- Function: close the open gap at a turning robot joint against dust and splashes (IP54), and come off by hand when the joint is serviced.
- Datum: the coupling face of the output flange. The flange's rim is 94 mm across and 4 mm wide. This part sits on it and turns with it.
- A plastic ring faces the rim, 9.8 mm from the datum, 86 to 97.2 mm in diameter. The seal has to run on that face. The ring lies loose in the housing's mouth, and only this part's press keeps it against the housing's end.
- In between lie screw heads with washers, out to 92 mm diameter.
- On the other side of the datum is a neck of 97 mm. The part waits there while the screws are tightened.
- Outside limit 99 mm, the width of the housing.
- Motion: 178°/s, ±360°.
- Quantity: 3,000 a year.

It has to stretch over a 97 mm neck, grip a 94 mm rim and press lightly on a face. One closed band of moulded NBR does all three without a fastener.

The bore is 92 mm. On the rim it is stretched by 2.2%, or 2 mm. A bore of 93.5 mm would be stretched by only 0.5 mm. A moulded band of this size can vary by as much, so some would sit loose on the rim. Waiting on the neck the band is stretched by 5.4%, which rubber takes easily.

The seat covers the rim's 4 mm with 2 mm of rubber. From there the inside opens outward, clear of the washers, and the wall thins to a lip 0.85 mm wide at its tip. The thin lip bends rather than pushing hard on the ring.

As moulded, the lip ends 10.2 mm from the coupling face, 0.4 mm more than the distance to the ring. The stretch on the rim shortens the band by about 0.1 mm, so the lip stays squeezed by about 0.3 mm all round and keeps the ring against the housing. The outside is 96.1 mm as moulded. Stretched on the rim, it comes to about 98 mm, within the housing's width.

The model, in CadQuery:

```python
"""Large sealing band. Stretched on the output flange's rim; drawn with its lip in the ring that it presses on."""

import cadquery as cq

neck = 48.5  # output end and branch
screw = 4  # coupling screws
lip = 4  # keyhole rim of a flange

WASHERS = {3: (7, 0.5), 4: (9, 0.8)}  # hard, and captive under each head: across, thick
SPANNER_LANE = {3: 4.5, 4: 5}  # an open spanner of 5.5 or 7, and 1 to spare
COVER = 1.5
BAND_SQUEEZE = 0.4

flange = neck - COVER
band = lip + WASHERS[screw][1] + SPANNER_LANE[screw]  # from a coupling's face to the far side of the spanner's lane

# As moulded: the bore is 2 mm less than the rim across, so that every band grips
bore, r, tip = flange - 1, neck - 0.45, band + BAND_SQUEEZE

result = (
    cq.Workplane("XZ")
    .polyline([(bore, 0), (r, 0), (r, tip - 2), (r - 0.2, tip), (r - 1.05, tip), (r - 1.1, tip - 2.5), (bore, lip)])
    .close()
    .revolve(360, (0, 0, 0), (0, 1, 0))
)
```
